This gear works in pairs: two identical ones pass a small rotation, one to one, between parallel axes 15 mm apart in a microscope's tilt mechanism. Each turns freely on a 3.96 mm steel journal. The first must turn as one with a brass wheel, 5 mm wide with an 8 mm bore, that sits beside it without touching its teeth; 11.2 mm of width is free for the two together. The second must turn as one with an aluminium mirror carrier, which also offers an 8 mm bore, at least 6 mm deep. Teeth see less than 3 N, moved slowly by hand, and a spring holds them on one flank. A pair per head makes 800 a year.

Equal speed at 15 mm centres means two 15 mm pitch circles. At module 0.5 that is 30 teeth, fine enough for smooth mirror motion. I turn and hob the gear from brass, which runs well on a steel journal, and finish it in black nickel. The teeth are 5 mm wide and thinned by 0.04 mm for backlash.

One hub serves both neighbours: 8.03 mm in diameter, a light press in either 8 mm bore, with a lead at its end. It is 6 mm long. With the wheel pressed on flush with the hub's end, 1 mm stays free between the two sets of teeth, and the whole takes 11 mm of the 11.2 available. The 4 mm bore runs through gear and hub and leaves a 2 mm wall. The hub lies well below the tooth root, so the hob runs out freely.

The part in CadQuery (millimetres):

```python
"""Hub gear."""

from math import acos, cos, degrees, pi, radians, sin, tan
import cadquery as cq

TIGHT = 0.03
TIP = 4
MODULE = 0.5
GEAR = 30
BACKLASH = 0.04
FACE = 5
HUB_D = 8
HUB_LONG = 6


def polar(r, angle):
    return r * cos(radians(angle)), r * sin(radians(angle))


def toothed(count):
    """A spur gear with 20 degree flanks and a tooth on +x."""
    r, base = MODULE * count / 2, MODULE * count / 2 * cos(radians(20))
    involute = lambda at: tan(acos(min(base / at, 1))) - acos(min(base / at, 1))
    flank = [(at, degrees((pi * MODULE / 2 - BACKLASH) / 2 / r + involute(r) - involute(at))) for at in (r - MODULE, r, r + MODULE)]
    profile = cq.Workplane("XY").moveTo(*polar(flank[0][0], -flank[0][1]))
    for k in range(count):
        rise, fall, after = ([polar(at, 360 * (k + on) / count + s * a) for at, a in flank] for on, s in ((0, -1), (0, 1), (1, -1)))
        profile = (
            profile.threePointArc(rise[1], rise[2])
            .threePointArc(polar(r + MODULE, 360 * k / count), fall[2])
            .threePointArc(fall[1], fall[0])
            .threePointArc(polar(r - 1.25 * MODULE, 360 * (k + 0.5) / count), after[0])
        )
    return profile.close().extrude(FACE)


end = FACE + HUB_LONG
hub = (
    cq.Workplane("XZ")
    .polyline([
        (0, FACE),
        ((HUB_D + TIGHT) / 2, FACE),
        ((HUB_D + TIGHT) / 2, end - 0.5),
        ((HUB_D - 0.3) / 2, end),
        (0, end),
    ])
    .close()
    .revolve(360, (0, 0, 0), (0, 1, 0))
)

result = (
    toothed(GEAR)
    .union(hub)
    .faces("<Z")
    .workplane(origin=(0, 0, 0))
    .hole(TIP)
)
```
